We need a bright, mirror-like bead for a trolling leader. Two go on each rig, so 100,000 a year. The same body is also wanted in pearl, another 50,000.

The leader is 0.5 mm in diameter, and the bead must slide and turn on it freely. One of the two stops against a hook's eye, a wire ring 3.9 mm across outside, and must not pass over it. The other bears on a 3.5 mm metal ball with a 1 mm hole. On their other sides both meet a faceted bead, 7.4 mm across flats and 8.5 mm across corners, with a flat end 2.8 mm across. Ours should look the same size as that bead and take up at least 6 mm of leader.

Expect 10 N along the bore when something strikes the rig. It works in fresh water, and all the beads of a rig together should stay under 3 g.

The bead has to be light, bright and cheap in large numbers. I mould it in ABS, which can be plated, and barrel plate it with 10 µm of nickel. The same moulding takes lacquer for the pearl version. It weighs about 0.23 g before plating.

A plain ball of 7.6 mm sits between the neighbour's 7.4 mm flats and 8.5 mm corners, and takes up 7.5 mm of leader. It looks the same from every side as it turns. The mould parts at the equator, square to the bore, so the ball's own curve gives draft.

The bore is 1.4 mm at the mouths and tapers 0.5° from each end to 1.33 mm in the middle, so that two core pins can draw. That leaves over 0.8 mm of clearance on the leader, and the mouth is still far too small for the 3.9 mm eye or the 3.5 mm ball.

The model, in OpenSCAD:

```openscad
// Silver bead.

$fn = 96;

ROUND_D = 7.6;
BORE = 1.4;
BORE_DRAFT = 0.5;

eps = 0.01;

// Drafted from both ends to the middle.
module bead_bore(length) {
    middle_r = BORE / 2 - length / 2 * tan(BORE_DRAFT);
    rotate_extrude()
        polygon([
            [0, -length / 2 - eps],
            [BORE / 2, -length / 2 - eps],
            [BORE / 2, -length / 2],
            [middle_r, 0],
            [BORE / 2, length / 2],
            [BORE / 2, length / 2 + eps],
            [0, length / 2 + eps]
        ]);
}

difference() {
    sphere(d = ROUND_D);
    bead_bore(ROUND_D);
}
```
